- Screens mains wiring at the upper rear of a gel cabinet from the users' hands, and carries two lamp outlets and a white lamp. 500 a year.
- Datum: x from centre, y forward from the back panel's inner face, z down from the roof's underside.
- Side walls: 353 apart. The roof's side skirts hang to z 18.5, their inner faces 349.4 apart. The back panel's flanges reach y 16.5, 350 apart, with a 1.5 mm radius inside their bends.
- Outlets: 32.5 x 24.8 cut-outs facing forward at x ±125, y 70, z 101.5. They reach 25 mm back.
- Rear sockets and fuses reach in to y 30.
- White lamp: 12 mm deep, faces down; M3 screws at x ±106, y 35, lead at x -60. It must shine under a camera shelf whose underside is at z 138.5.
- Wires run forward through a 16 mm bush at x 100, z 18.5.
- A ceiling panel's M3 screws meet it at x ±150, z 57.5.
- An M4 earth stud at x -135, y 25 points down from the floor, for a wire to the left wall. The steel round it stays free of paint.

Roof, walls and back panel already close the other sides, so this part only needs a front and a floor. It is a Z of 1 mm DC01: laser cut, two bends, spot welded under the roof by a 15 mm flange and coated with it.

The front is 136.5 mm high and stands 70 mm from the back panel. Outlets reaching 25 mm back and fuses reaching in to 30 mm leave 15 mm of depth free for wires over the whole height. The floor sits at the height that puts the lamp's face at z 148.5, 10 mm below the camera shelf, so the shelf doesn't shade it.

At 352.4 mm wide, it leaves 0.3 mm at each wall, and the floor stops 0.3 mm from the back panel: too narrow for a finger. The upper corners are cut back 3 mm for the roof's skirts, and the floor's rear corners 3 mm for the panel's flanges and bends. A 1.8 mm cut would clear the flanges by 0.6 mm, but the corners would touch the radius inside the panel's bends, with nothing left for paint. Cut back 3 mm, the floor ends 0.3 mm short of where that radius begins, and 1.8 mm from the flanges: still too narrow for a finger.

Holes of 4.2 mm take clinch nuts for lamp and ceiling screws. A 4 mm hole in the floor takes an earth stud.

The part in build123d (millimetres):

```python
"""Outlet box.

The origin is the middle of the front's lower edge, on its outer face; y runs back and z up.
Places are given in the cabinet, y back from its middle and z up from the bench; pierce() brings them to this origin.
"""

from itertools import pairwise
from build123d import *

T = 1.5
THIN = 1
GAP = 0.3
M3_CLINCH = 4.2
W, D, H = 356, 283, 483
SHELL_Z = 65
TOP = SHELL_Z + H
BACK = D / 2
INNER_W, INNER_D = W - 2 * (T + GAP), D - 2 * (T + GAP)
HEAD_H = 52
HEAD_Z = TOP - HEAD_H
ROOF_SKIRT = 20
BACK_FLANGE = 18
BOX_Y, BOX_Z = 70, 410
OUTLET_CUT = (32.5, 24.8)
BUSH_D = 16
X, Y, Z = Vector(1, 0, 0), Vector(0, 1, 0), Vector(0, 0, 1)
SIDES = (-1, 1)


def at(point, out):
    """A place on a face: z points out of it and x lies level."""
    return Location(Plane(point, x_dir=Z.cross(out) if abs(out.Z) < 1 else X, z_dir=out))


OUTLET_BOX = Pos(0, BOX_Y, BOX_Z)
BOX_EARTH = at((-135, 115, BOX_Z + THIN), -Z)
CEILING_REAR = [at((s * 150, BOX_Y - THIN, HEAD_Z - 7), -Y) for s in SIDES]
LAMP_OUTLETS = [at((s * 125, BOX_Y, 445), -Y) for s in SIDES]
WIRE_BUSH = at((100, BOX_Y, TOP - 20), -Y)
WHITE_LIGHT = at((0, 105, BOX_Z), -Z)
LIGHT_SCREWS, LIGHT_LEAD = [Pos(s * 106, 0, 2) for s in SIDES], Pos(-60, 0)


def block(x, y, z, mode=Mode.ADD):
    """A box between two x, two y and two z; a single number is a size about the middle."""
    spans = [s if isinstance(s, tuple) else (-s / 2, s / 2) for s in (x, y, z)]
    with Locations(tuple(sum(s) / 2 for s in spans)):
        Box(*[abs(b - a) for a, b in spans], mode=mode)


def pierce(places, size, origin=Pos(), depth=7):
    """A hole (size is a diameter) or a window through the sheet at each place."""
    with Locations(*[origin.inverse() * p for p in places]):
        if isinstance(size, tuple):
            Box(*size, 2 * depth, mode=Mode.SUBTRACT)
        else:
            Hole(size / 2, depth)


def folded(corners, width, plane, t=T):
    """A strip of sheet that is bent at each corner; its metal lies to the left of them."""
    face = [Vector(c) for c in corners]
    lefts = [Z.cross(b - a).normalized() for a, b in pairwise(face)]
    back = [p + (m + n) * t / (1 + m.dot(n)) for p, m, n in zip(face, lefts[:1] + lefts, lefts + lefts[-1:])]
    radii = [2 * t if m.cross(n).Z > 0 else t for m, n in pairwise(lefts)]
    with BuildPart() as strip:
        with BuildSketch(plane):
            Polygon(*face, *back[::-1], align=None)
            for a, b, radius in zip(face[1:], back[1:], radii):
                fillet(vertices().sort_by_distance(a)[0], radius)
                fillet(vertices().sort_by_distance(b)[0], 3 * t - radius)
        extrude(amount=width / 2, both=True)
    return strip.part


height = TOP - T - BOX_Z
with BuildPart() as p:
    add(folded([(INNER_D / 2 - BOX_Y, THIN), (THIN, THIN), (THIN, height), (-15, height)], INNER_W, Plane.YZ, THIN))
    with GridLocations(INNER_W, 1, 2, 1):  # room for the roof's skirts and the back panel's flanges, with the radius inside their bends
        block(4 * T, D, (height - ROOF_SKIRT, height), Mode.SUBTRACT)
        block(4 * T, (BACK - BACK_FLANGE - 1 - BOX_Y, D), (0, THIN), Mode.SUBTRACT)
    pierce(LAMP_OUTLETS, OUTLET_CUT, OUTLET_BOX)
    pierce([WIRE_BUSH], BUSH_D, OUTLET_BOX)
    pierce([BOX_EARTH], 4, OUTLET_BOX)
    pierce([WHITE_LIGHT * s for s in LIGHT_SCREWS] + CEILING_REAR, M3_CLINCH, OUTLET_BOX)
    pierce([WHITE_LIGHT * LIGHT_LEAD], 10.5, OUTLET_BOX)

result = p.part
```
